Seal the lid of a motor controller's metal case. The case sits on a drone's arm in rain and is cleaned with strong water jets; it also runs warm.

Seen from above, with the origin at the case's centre, the outside is 150 × 60 mm with 5 mm corners. The rim is 2.2 mm wide and steps inward round four M3 screws at x = ±70, y = ±25. Round each screw a Ø5.6 mm stop on the lid meets the case and fixes the gap at 2.0 mm. Nothing inside comes within 2 mm of the rim; the nearest part is a cable grommet, 2.3 mm below it. The lid is a cast aluminium pan, 10 mm high, with walls and roof of about 1.6 mm. The lid must come off for repair and go back on. Yearly need: 80,000.

The stops fix the gap, so beside them only the thickness sets the squeeze. A 2.5 mm sheet in a 2.0 mm gap is pressed by 20% there, however hard the screws are tightened.

Along the sides the screws are 140 mm apart, and the rubber bows the lid between them. So the sheet must be soft: 40 Shore A. It pushes with about 1.4 N/mm, and each half of the lid, with a second moment of area of about 500 mm⁴, lifts by 5 × 1.4 × 140⁴ / (384 × 71,000 × 500) = 0.2 mm. That leaves 0.3 mm of squeeze in the middle, or 12%. A 60 Shore sheet pushes about three times as hard and would lose most of its squeeze there.

EPDM stands weather, warmth and water. It isn't glued, so the lid lifts off for repair. The ring is die cut from flat sheet, which needs only a simple knife tool.

The band is 3.2 mm wide along the sides, so it covers the 2.2 mm rim and stands 1 mm inside it. At the corners it widens and runs round the screws on their inner side, so water that creeps along a thread stays outside the sealed room.

Holes of 5.8 mm fit over the stops and locate the ring while the lid goes on. The thinnest rubber, between a hole and the outer corner, is 2.1 mm.

The part in CadQuery (millimetres):

```python
"""Controller gasket."""

import cadquery as cq

ESC_L = 150
ESC_W = 60
ESC_LID_SCREWS = [(x, y) for x in (-70, 70) for y in (-25, 25)]
GASKET_W = 3.2
GASKET_T = 2.5
STOP_D = 5.6


def controller_room(wall=2.2):
    """The room inside the case, which goes round the lid's screws."""
    x, y, step = ESC_L / 2 - wall, ESC_W / 2 - wall, 7.5
    long = cq.Workplane("XY").rect(2 * x, 2 * (y - step)).extrude(GASKET_T).edges("|Z").fillet(2)
    wide = cq.Workplane("XY").rect(2 * (x - step), 2 * y).extrude(GASKET_T).edges("|Z").fillet(2)
    inner_corners = cq.selectors.BoxSelector(
        (-(x - step + 1), -(y - step + 1), -1),
        (x - step + 1, y - step + 1, GASKET_T + 1),
    )
    return long.union(wide).edges("|Z").edges(inner_corners).fillet(4)


result = (
    cq.Workplane("XY")
    .rect(ESC_L, ESC_W)
    .extrude(GASKET_T)
    .edges("|Z")
    .fillet(5)
    .cut(controller_room(GASKET_W))
    .faces(">Z")
    .workplane(origin=(0, 0, 0))
    .pushPoints(ESC_LID_SCREWS)
    .hole(STOP_D + 0.2)
)
```
